A suction gripper must hang clear of a robot's wrist. Design the piece between them. Datum: the tool flange's face and axis, distances outward.

- Tool flange: 86 mm diameter, with a central recess 31.5 mm across and 6 mm deep. M6 threads: four on a 50 mm circle at 45°, and four, 8 mm deep, on a 72 mm circle at 0°. A 6 mm dowel stands out 6 mm, at 25 mm radius and 0°.
- Gripper plate: 6 mm thick, its near face at 89 mm. It has a 24.4 mm centre hole, and four 6.6 mm holes on a 43 mm circle at 45°, for M6 × 20 screws from below.
- Load: 18 kg of gripper and carton, and 55 N m of bending at the flange in starts and stops.
- Every gram comes off the carton's weight.
- 300 a year, for indoor hire work.

Weight matters more than strength here. In 6061 the spacer weighs about 0.45 kg; in steel it would take 1.3 kg from the payload. The body is 57 mm across with an 18 mm bore. Its diameter comes from the plate's screws: threads on a 43 mm circle need metal round them, and 57 mm leaves 4 mm outside. But their holes take up only the last 19 mm. If the rest were just as thick, 55 N m would bend it to only 3 MPa, and it would cost the carton about 0.18 kg. So the body has a waist 40 mm across, from 14 to 66 mm, with 3 mm radii in its corners. There 55 N m bends it to 9 MPa.

Even with the waist, the 57 mm threaded end covers the flange's 50 mm circle, so I use the 72 mm one. An 86 mm flange, 10 mm thick, takes four M6 screws with sunk heads, 4 mm of metal under each.

A 31.46 mm spigot, 4 mm high, centres the spacer in the recess, and a 6.2 mm hole takes the dowel. At the far end a 24 mm spigot centres the plate, and the threads are 16 mm deep. All but the holes is round about one axis, so it is turned, drilled and tapped from both ends, and anodised.

The part in build123d (millimetres):

```python
"""Spacer. The tool flange's face is at z = -95, and outward is -Z."""

import math
from collections import namedtuple
from build123d import *

def polar(r, angle):
    return r * math.cos(math.radians(angle)), r * math.sin(math.radians(angle))


def circle(r, count, start=0.0, about=(0, 0)):
    """Evenly spaced points on a circle."""
    return [(about[0] + u, about[1] + v) for u, v in (polar(r, start + 360 * k / count) for k in range(count))]


FLANGE_DROP = 95
UP = Plane.XY
FIT = 0.02
LEAD = 0.5
Thread = namedtuple("Thread", "pitch core clear sink head key")
METRIC = {3: Thread(0.5, 2.5, 3.4, 6.5, 5.5, 2.5), 4: Thread(0.7, 3.3, 4.5, 8, 7, 3), 5: Thread(0.8, 4.2, 5.5, 9.5, 8.5, 4), 6: Thread(1, 5, 6.6, 11, 10, 5),
          8: Thread(1.25, 6.8, 9, 15, 13, 6), 10: Thread(1.5, 8.5, 11, 18, 16, 8), 12: Thread(1.75, 10.2, 13.5, 20, 18, 10),
          14: Thread(2, 12, 15.5, 23, 21, 12), 16: Thread(2, 14, 18, 36, 24, 14)}
Washer = namedtuple("Washer", "name d thick")  # captive, ISO 10644
Bolts = namedtuple("Bolts", "m length places seat face kind washer", defaults=["ISO4762", Washer("", 0, 0)])
TOOL_R, TOOL_RECESS, TOOL_PCD, DOWEL = 43, 31.5, 50, 6  # ISO 9409-1-50-4-M6, and four more M6 outside it
TOOL_DOWEL = (TOOL_PCD / 2, 0)
SPACER_R, SPACER_FLANGE, SPACER_SPIGOT = 28.5, 10, 12
WAIST_R, WAIST_START, WAIST_END, WAIST_CORNER = 20, 14, 66, 3  # only the threaded end needs the full radius; distances from the tool flange's face
SPACER_BOLTS = Bolts(6, 10, circle(36, 4), -FLANGE_DROP - 4, -FLANGE_DROP)
PLATE_TOP = -184
PLATE_THICK = 6
PLATE_LOW = PLATE_TOP - PLATE_THICK
PLATE_BOLTS = Bolts(6, 20, circle(21.5, 4, 45), PLATE_LOW, PLATE_TOP)


def figure(points):
    """The face inside corners (u, v), or (u, v, radius) where one is rounded."""
    spots, corners = [Vector(p[0], p[1]) for p in points], []
    for k, here in enumerate(spots):
        if len(points[k]) == 2:
            corners.append([here])
            continue
        r, back, on = points[k][2], (spots[k - 1] - here).normalized(), (spots[(k + 1) % len(spots)] - here).normalized()
        half = math.acos(back.dot(on)) / 2
        corners.append([here + back * (r / math.tan(half)), here + (back + on).normalized() * (r / math.sin(half) - r), here + on * (r / math.tan(half))])
    edges = []
    for corner, following in zip(corners, corners[1:] + corners[:1]):
        edges += [Edge.make_three_point_arc(*corner)] if len(corner) == 3 else []
        edges.append(Edge.make_line(corner[-1], following[0]))
    return Face(Wire(edges))


def spun(profile, plane=UP, at=(0, 0)):
    """The solid of a profile (radius, station) about the plane's normal."""
    return plane.location * Pos(*at) * Solid.revolve(Plane.XZ * figure(profile), 360, Axis.Z)


def turn(profile, plane=UP, places=((0, 0),), mode=Mode.ADD):
    """Revolves a profile at each place."""
    add([spun(profile, plane, at) for at in places], mode=mode)


def disc(r, start, end, plane=UP, places=((0, 0),), mode=Mode.ADD):
    turn([(0, start), (r, start), (r, end), (0, end)], plane, places, mode)


def drill(d, start, end, plane=UP, places=((0, 0),)):
    disc(d / 2, start, end, plane, places, Mode.SUBTRACT)


def blind(d, core, beyond, start, depth, plane, places):
    """Blind holes, with the drill that went first and its point beyond them."""
    way = math.copysign(1, depth)
    end = start + depth + way * beyond
    turn([(0, start), (d / 2, start), (d / 2, start + depth), (core / 2, start + depth), (core / 2, end), (0, end + way * core / 2 * math.tan(math.radians(20)))], plane, places, Mode.SUBTRACT)


def tap(m, start, depth, plane=UP, places=((0, 0),)):
    blind(m, METRIC[m].core, 2 * METRIC[m].pitch, start, depth, plane, places)


def thread_depth(bolts):
    """The depth of a set's threads, with its sign: two pitches past the screws' tips."""
    return math.copysign(bolts.length - bolts.washer.thick - abs(bolts.face - bolts.seat) + 2 * METRIC[bolts.m].pitch, (bolts.face - bolts.seat) or -1)


def tapped(bolts, plane=UP, through=None):
    """The threads for a set of screws: blind, or through to a station."""
    if through is None:
        tap(bolts.m, bolts.face, thread_depth(bolts), plane, bolts.places)
    else:
        drill(bolts.m, bolts.face, through, plane, bolts.places)


def cleared(bolts, plane=UP, sunk=None):
    """The clearance holes for a set of screws, counterbored from a station if they are sunk."""
    drill(METRIC[bolts.m].clear, bolts.seat, bolts.face, plane, bolts.places)
    if sunk is not None:
        drill(max(METRIC[bolts.m].sink, bolts.washer.d + 2), sunk, bolts.seat, plane, bolts.places)


SPACER = [(9, 4 - FLANGE_DROP), (TOOL_RECESS / 2 - LEAD, 4 - FLANGE_DROP), (TOOL_RECESS / 2 - FIT, 4 - LEAD - FLANGE_DROP), (TOOL_RECESS / 2 - FIT, -FLANGE_DROP), (TOOL_R, -FLANGE_DROP),
          (TOOL_R, LEAD - FLANGE_DROP - SPACER_FLANGE), (TOOL_R - LEAD, -FLANGE_DROP - SPACER_FLANGE), (SPACER_R, -FLANGE_DROP - SPACER_FLANGE),
          (SPACER_R, -FLANGE_DROP - WAIST_START), (WAIST_R, -FLANGE_DROP - WAIST_START, WAIST_CORNER), (WAIST_R, -FLANGE_DROP - WAIST_END, WAIST_CORNER), (SPACER_R, -FLANGE_DROP - WAIST_END), (SPACER_R, PLATE_TOP),
          (SPACER_SPIGOT, PLATE_TOP), (SPACER_SPIGOT, PLATE_TOP - 4 + LEAD), (SPACER_SPIGOT - LEAD, PLATE_TOP - 4), (9, PLATE_TOP - 4)]

with BuildPart() as spacer:
    turn(SPACER)
    cleared(SPACER_BOLTS, sunk=-FLANGE_DROP - SPACER_FLANGE)
    tapped(PLATE_BOLTS)
    drill(DOWEL + 0.2, -FLANGE_DROP, -FLANGE_DROP - 8, places=[TOOL_DOWEL])

result = spacer.part
```
